In a barbecue's gas valve, this rotor shuts the gas, gives full flame at 90 degrees and turns it down to about a third at 180. Depths are from the body's front face. The body's conical seat is 13.25 mm across at the face and 10 mm at 26 mm deep, where the outlet begins; gas enters by a 3 mm side hole 18 mm deep. A 5.95 mm spindle ends level with the face and turns the rotor through a 2.5 mm cross pin. The pin's centre sits 4.25 mm above the face and moves in 3 mm when pushed, until the pin lands on the body. A spring, 5.6 mm across and 11 mm long as fitted, pushes between spindle and rotor with 7 N. Above the face, a cap leaves a bore of 9.6 mm, 5.5 mm high. The jet beyond has a 0.8 mm bore. 150,000 a year.

The seal is metal on metal, so the rotor is a solid cone of free-cutting brass C360, turned from bar, ground to the seat's taper of 1 in 8, then lapped and greased. The spring keeps it seated as it wears. It stops 2 mm short of the seat's small end, so it can settle.

A 4 mm bore from the small end meets a 2 mm radial hole at the inlet's depth. That hole has six times the jet's area, so the jet sets full flame. At off, about 52 degrees of plain cone, or 5 mm, separate the nearest cut from the inlet. Past full, a groove 0.6 mm wide, 1.3 mm deep beside the hole, runs out at 200 degrees, which throttles the gas gradually.

The 9 mm neck has a 6 mm bore for spring and spindle, and a 2.6 mm slot for the pin. The slot ends 0.5 mm below the body's face. Without that, a hard push would land on the plug and could jam it.

CAD program (OpenSCAD, mm):

```openscad
// Valve plug. z = 0 lies CAP_H, 8 mm, above the body's front face, and z runs out towards the knob.

$fn = 96;
eps = 0.01;

CAP_H = 8;
SEAT_D = 10;
SEAT_END = -34;
TAPER = 1 / 8;
PORT_Z = -26;
NECK_D = 9;
NECK_END = -3.25;
PLUG_FROM = -12;
PLUG_TO = -32;
SPRING_SEAT = -19;
GAS_BORE = 4;
GAS_END = -23;
HIGH_D = 2;
HIGH = 90;
GROOVE = [[100, 1.3], [150, 0.45], [200, 0]]; // metering groove: [angle, depth]. It turns the flame down evenly to a third
GROOVE_W = 0.6;
GROOVE_SAW = 8;
SLOT_W = 2.6;
SLOT_END = -CAP_H - 0.5;

function seat_r(z) = (SEAT_D + (z - SEAT_END) * TAPER) / 2;

function polar(r, a) = r * [cos(a), sin(a)];

// Centre of the circle through three points.
function arc_center(p, q, s) =
    let (b = q - p, c = s - p)
    p + [c.y * (b * b) - b.y * (c * c), b.x * (c * c) - c.x * (b * b)] / (2 * cross(b, c));

// Points of an arc, without its last one, so that arcs can be chained.
function arc(center, r, from, to, n = $fn / 2) =
    [for (i = [0 : n - 1]) center + polar(r, from + (to - from) * i / n)];

module plug() {
    rotate_extrude()
        polygon([
            [3, NECK_END], [NECK_D / 2, NECK_END], [NECK_D / 2, PLUG_FROM], [seat_r(PLUG_FROM), PLUG_FROM], [seat_r(PLUG_TO), PLUG_TO],
            [GAS_BORE / 2, PLUG_TO], [GAS_BORE / 2, GAS_END], [0, GAS_END], [0, SPRING_SEAT], [3, SPRING_SEAT],
        ]);
}

module slot() {
    translate([-SLOT_W / 2, -NECK_D / 2 - eps, SLOT_END])
        cube([SLOT_W, NECK_D + 2 * eps, 10]);
}

module port() {
    translate([0, 0, PORT_Z])
        rotate([0, 0, -HIGH])
            rotate([90, 0, 0])
                cylinder(d = HIGH_D, h = 8);
}

// The path of a round saw that follows the groove's floor.
module groove() {
    points = [for (g = GROOVE) -(seat_r(PORT_Z) - g[1]) * [sin(g[0]), cos(g[0])]];
    center = arc_center(points[0], points[1], points[2]);
    floor_r = norm(points[0] - center);
    end = atan2(points[2].y - center.y, points[2].x - center.x);
    start = end + 2 * asin(norm(points[2] - points[0]) / 2 / floor_r);
    saw_r = GROOVE_SAW / 2;

    translate([0, 0, PORT_Z])
        linear_extrude(GROOVE_W, center = true)
            polygon(concat(
                arc(center, floor_r, start, end),
                arc(center + polar(floor_r + saw_r, end), saw_r, end - 180, end),
                arc(center, floor_r + GROOVE_SAW, end, start),
                arc(center + polar(floor_r + saw_r, start), saw_r, start, start + 180)
            ));
}

difference() {
    plug();
    slot();
    port();
    groove();
}
```
